One wheel design should serve both axes of a camera head, pan and tilt. It meshes with a right-hand, single-start steel worm: module 1, pitch diameter 14, pressure angle 20 degrees, axes 31 mm apart. The ratio is 48:1, with 4 N m at peak and 40 degrees a second.

Put the datum in the middle of the teeth. The shaft is 25 mm, with a shoulder at −5 mm and a 5 × 5 × 16 key centred at +8. At +23 mm your part must butt against a bearing's inner ring; on the smaller bearing that ring is 28.8 mm across. A home magnet, 4 mm across, sits in the −5 face at radius 19.5, 50 degrees from the key.

At assembly the worm slides in along the teeth. Grease lubricated, sealed housing. 120 a year.

Sliding contact against steel calls for bronze, so I turn the blank from phosphor bronze bar, broach the keyway and hob 48 teeth. They are straight helical teeth at 4.1 degrees, not hollowed round the worm; a hollowed wheel would not let the worm slide in lengthwise. The contact is smaller for it.

At 4 N m the teeth carry 4/0.024 = 167 N. With a 10 mm face and a form factor of 0.4 that is 42 MPa at the root. The teeth are thinned by 0.08 mm, which leaves 0.2 degrees of play at the camera.

A 36 mm hub runs on to the bearing and doubles as the spacer. Its last 1.5 mm drops to 28.6 mm, so it touches only the inner ring of either bearing. The key sees about 15 MPa. The magnet's 4.1 mm seat is 3 mm deep and stays 1.2 mm below the tooth roots.

The model, in build123d:

```python
"""Worm wheel."""

import math
from typing import NamedTuple
from build123d import *

DOWN = (0, 0, -1)
BOTH = (-1, 1)
LEAD_IN = 0.5  # chamfer of bores, spigots and shaft ends
PITCH = {2: 0.4, 3: 0.5, 4: 0.7, 5: 0.8, 6: 1, 8: 1.25, 12: 1.5, 16: 1.5}


class Holes(NamedTuple):
    """Like holes that start at these spots, on a face that looks toward out."""

    spots: list
    out: tuple
    d: float
    depth: float
    kind: str = "drilled"  # or "tapped", "reamed"
    blind: bool = False
    sink: float = 0  # countersink's diameter

    @property
    def core(self):
        """A tapped hole's drill: its diameter and how deep it goes."""
        return math.ceil(round(self.d - PITCH[self.d], 2) * 10) / 10, self.depth + 2 * PITCH[self.d] * self.blind

    @property
    def middles(self):
        """Points on the holes' axes, half way in."""
        return [list(Vector(spot) - Vector(self.out) * self.depth / 2) for spot in self.spots]

    def places(self, lift=0):
        """Where screws stand whose heads bear so far above the face."""
        return [facing(Vector(spot) + Vector(self.out) * lift, self.out) for spot in self.spots]


def facing(spot, out):
    """A place whose z points toward out."""
    return Plane(origin=spot, z_dir=out).location


def drill(*patterns):
    for holes in patterns:
        with Locations(*holes.places()):
            Cylinder(holes.d / 2, holes.depth, align=(Align.CENTER, Align.CENTER, Align.MAX), mode=Mode.SUBTRACT)
            if holes.kind == "tapped" and holes.blind:
                Cylinder(holes.core[0] / 2, holes.core[1], align=(Align.CENTER, Align.CENTER, Align.MAX), mode=Mode.SUBTRACT)
            if holes.sink:
                Cone(holes.d / 2, holes.sink / 2, (holes.sink - holes.d) / 2, align=(Align.CENTER, Align.CENTER, Align.MAX), mode=Mode.SUBTRACT)


def ring_of(radius, count, z, start=45):
    return [(radius * math.cos(math.radians(a)), radius * math.sin(math.radians(a)), z) for a in (start + k * 360 / count for k in range(count))]


def outline(points, plane=Plane.XY):
    """A closed sketch through (u, v) or (u, v, corner radius)."""
    with BuildSketch(plane) as sketch:
        with BuildLine():
            Polyline(*[p[:2] for p in points], close=True)
        make_face()
        for u, v, radius in (p for p in points if len(p) > 2 and p[2] > 0):
            fillet(sketch.vertices().sort_by_distance((u, v, 0))[0], radius)
    return sketch.sketch


def prism(points, plane, start, end, mode=Mode.ADD):
    """Extrudes an outline on the plane from start to end along the plane's normal."""
    extrude(outline(points, plane.offset(start)), amount=end - start, dir=plane.z_dir, mode=mode)


def slab(length, width, radius, low, high, at=(0, 0), mode=Mode.ADD, plane=Plane.XY):
    """Extrudes a rectangle with round corners."""
    prism([(at[0] + i * length / 2, at[1] + j * width / 2, radius) for i, j in ((1, 1), (-1, 1), (-1, -1), (1, -1))], plane, low, high, mode)


def chamfered(points):
    """A half section (diameter, z) or (diameter, z, chamfer) as plain (radius, z) points."""
    flat, out = [Vector(p[0] / 2, p[1]) for p in points], []
    for k, p in enumerate(points):
        steps = [(flat[j] - flat[k]).normalized() * p[2] for j in (k - 1, (k + 1) % len(flat))] if len(p) > 2 else [Vector()]
        out += [((flat[k] + step).X, (flat[k] + step).Y) for step in steps]
    return out


def solid(outside):
    """Closes a half section along the axis."""
    return [(0, outside[0][1]), *outside, (0, outside[-1][1])]


def turned(points, mode=Mode.ADD):
    """Revolves a half section about Z."""
    revolve(outline(chamfered(points), Plane.XZ), Axis.Z, mode=mode)


class Key(NamedTuple):
    """A DIN 6885 A key on the +x side of a shaft."""

    shaft: float
    width: float
    length: float
    middle: float

    @property
    def floor(self):
        return self.shaft / 2 - (self.width + 1) / 2

    @property
    def roof(self):
        """How far from the axis the hub's keyway reaches."""
        return self.floor + self.width + 0.3


def keyway(key, low, high):
    slab(key.roof, key.width, 0, low, high, (key.roof / 2, 0), Mode.SUBTRACT)


MODULE, TEETH, WORM_PITCH_D, PRESSURE_ANGLE, BACKLASH = 1, 48, 14, 20, 0.08
WORM_LEAD = math.pi * MODULE
LEAD_ANGLE = math.degrees(math.atan(MODULE / WORM_PITCH_D))
GEAR_PITCH_D = MODULE * TEETH
GEAR_FACE, GEAR_BORE, GEAR_HUB, GEAR_LIP, GEAR_END = 10, 25, 36, 28.6, 23
GEAR_OUTSIDE = [
    (GEAR_PITCH_D + 2 * MODULE, -GEAR_FACE / 2), (GEAR_PITCH_D + 2 * MODULE, GEAR_FACE / 2), (GEAR_HUB, GEAR_FACE / 2), (GEAR_HUB, GEAR_END - 1.5, LEAD_IN),
    (GEAR_LIP, GEAR_END - 1.5), (GEAR_LIP, GEAR_END),
]
MAGNET_D = 4
MAGNET_SEAT = Holes(ring_of(19.5, 1, -GEAR_FACE / 2, 50), DOWN, MAGNET_D + 0.1, 3, blind=True)
PAN_GEAR_Z = TILT_GEAR_X = 31
GEAR_KEY = Key(GEAR_BORE, 5, 16, PAN_GEAR_Z + 8)


def tooth_outline():
    """All the wheel's involute teeth in its middle plane, one of them on +x."""
    pitch_r, angle = GEAR_PITCH_D / 2, math.radians(PRESSURE_ANGLE)
    involute = lambda a: math.tan(a) - a
    half = lambda r: (WORM_LEAD / 2 - BACKLASH) / GEAR_PITCH_D + involute(angle) - involute(math.acos(pitch_r * math.cos(angle) / r))
    radii = [pitch_r + MODULE * k for k in (-1.25, 0, 1)]
    flanks = [[(r * math.cos(a), r * math.sin(a)) for r in radii[::-side] for a in [2 * math.pi * k / TEETH + side * half(r)]] for k in range(TEETH) for side in BOTH]
    with BuildSketch() as teeth:
        with BuildLine():
            for flank, following in zip(flanks, flanks[1:] + flanks[:1]):
                ThreePointArc(*flank)
                Line(flank[-1], following[0])
        make_face()
    return teeth.sketch.face()


twist = math.degrees(GEAR_FACE * math.tan(math.radians(LEAD_ANGLE)) / (GEAR_PITCH_D / 2))
start = Pos(0, 0, -GEAR_FACE / 2) * Rot(0, 0, -twist / 2) * tooth_outline()
with BuildPart() as wheel:
    add(Solid.extrude_linear_with_rotation(start, (0, 0, 0), (0, 0, GEAR_FACE), twist))
    turned(solid(GEAR_OUTSIDE[2:]))
    turned(
        solid([(GEAR_BORE + 2 * LEAD_IN, -GEAR_FACE / 2), (GEAR_BORE, LEAD_IN - GEAR_FACE / 2), (GEAR_BORE, GEAR_END - 0.3), (GEAR_BORE + 0.6, GEAR_END)]),
        Mode.SUBTRACT,
    )
    keyway(GEAR_KEY, -GEAR_FACE / 2, GEAR_END)
    drill(MAGNET_SEAT)

result = wheel.part
```
